Two ferrite rings and two steel pole plates form the magnet of a vacuum gauge. They need a cover that holds the stack together for good and guards the brittle ferrite from knocks.

Taking the middle of the stack as datum, the rings reach 10 mm each way and are at most Ø61.2. On each end lies a plate whose rim is Ø62.2 and 1.3 thick, with its outer edge rounded to a 2 mm radius. Beyond the rim each plate is Ø54, and that part stays outside the cover.

The magnet's field must not be shorted from plate to plate. Neighbouring instruments limit the outside to Ø70. The unit is gripped by hand, used indoors and baked at 150 °C; 1,500 a year are needed.

A mild steel cover would carry flux straight from plate to plate, so the jacket is non-magnetic 304 stainless. It also needs no coating where hands grip it.

At 1,500 a year a drawn cup would need its own tools. I saw a length of thin tube, tumble it, and roll both edges over the plates at assembly. That closes the stack without screws, and the plates' rounded rims serve as the form.

The wall is 0.5 mm, thin and ductile enough to roll. Outside Ø63.5 gives Ø62.5 inside, which passes the rims and the largest ring. The corners are rolled to 2.5 mm outside, 2.0 inside, to match the rims.

Between the rolled edges it measures 20 + 2 x 1.3 = 22.6, and 23.6 overall. Each edge reaches in to Ø55, well over the rim and 0.5 clear of the plate's Ø54 part.

CAD program (build123d, mm):

```python
"""Jacket."""

from build123d import *

MAGNET_T = 10
MAGNETS = 2
RIM_T = 1.3
JACKET_D, JACKET_T, JACKET_R, JACKET_MOUTH = 63.5, 0.5, 2.5, 55
STACK_H = MAGNETS * MAGNET_T

inside = STACK_H + 2 * RIM_T
with BuildPart() as jacket:
    with BuildSketch(Plane.XZ):
        RectangleRounded(JACKET_D, inside + 2 * JACKET_T, JACKET_R)
        RectangleRounded(JACKET_D - 2 * JACKET_T, inside, JACKET_R - JACKET_T, mode=Mode.SUBTRACT)
        split(bisect_by=Plane.YZ.offset(JACKET_MOUTH / 2))
    revolve(axis=Axis.Z)

result = jacket.part
```
